The lower of two shafts that throw a foam ring from a robot. Positions are from its middle; both halves are alike.

- The wheels, bearings and pulleys have hexagonal bores, 12.75 mm across flats.
- Rubber wheels: two each side, 230 g each, between 89 and 165 mm. A collar clamped to the shaft from 79 to 89 mm stops them inward, and a 30 mm spacer fills the way out to the bearing.
- Ball bearings: centred at 199 mm, outer faces at 203 mm.
- Outside each bearing: a 10 mm collar, then a 15 mm belt pulley, ending at 227.95 mm. Both stacks must be held endways and drawn tight.
- Speed: 4,785 rpm. It must stay below three quarters of the speed at which the loaded shaft whirls.
- Torque: 0.9 N m running, 6 N m with the motor stalled.
- One a year, used indoors.

Strength is no issue: 6 N m makes only about 16 MPa in a half-inch hexagon. Whirling decides the material. The steel shaft with its four wheels sags by about 0.03 mm, and I estimate that it whirls near 6,700 rpm, so 4,785 is 71 % of that. Aluminium is a third as stiff under the same wheels and would whirl at about the running speed. So it is steel, 42CrMo4.

The bores call for 12.7 mm hexagon, which is sold as bar. I saw it, face the ends and chamfer them so that the wheels and bearings start easily. Blackening keeps off rust without filling the 0.05 mm fit.

The stacks end 455.9 mm apart. I make the shaft 455.7 mm, so the washers under the end screws press on the pulleys and not on the shaft. Each end is tapped M6, 16 mm deep.

The part in CadQuery (millimetres):

```python
"""Lower shaft, along z from one end at z = 0; its middle, from which positions are given, is at z = 227.85."""

import math
import cadquery as cq

HEX, HEX_BORE, HEX_CORNERS, SHAFT_TAP = 12.7, 12.75, 15, 16  # 1/2 in hex shaft
HEX_BEARING = dict(bore=HEX_BORE, outside=28.575, width=7.95, flange=31.1, rim=1.6)  # FR8 with a hex bore
PULLEY_W = 15
COLLAR_W = 10
PLATE = 6.35
SIDE_X = 195

SIDE_OUT = SIDE_X + PLATE
PULLEY_X = SIDE_OUT + HEX_BEARING["rim"] + COLLAR_W

SHAFT_SHORT = 0.2  # so that the end screws draw the stack tight
LOWER_SHAFT_L = 2 * (PULLEY_X + PULLEY_W) - SHAFT_SHORT

turned = cq.Workplane("XY").circle(HEX_CORNERS / 2).extrude(LOWER_SHAFT_L).edges("%CIRCLE").chamfer(1.6)

shaft = (
    cq.Workplane("XY")
    .polygon(6, 2 * HEX / math.sqrt(3))
    .extrude(LOWER_SHAFT_L)
    .intersect(turned)
    .faces(">Z").workplane(origin=(0, 0, LOWER_SHAFT_L)).hole(6, SHAFT_TAP)
    .faces("<Z").workplane(origin=(0, 0, 0)).hole(6, SHAFT_TAP)
)

result = shaft
```
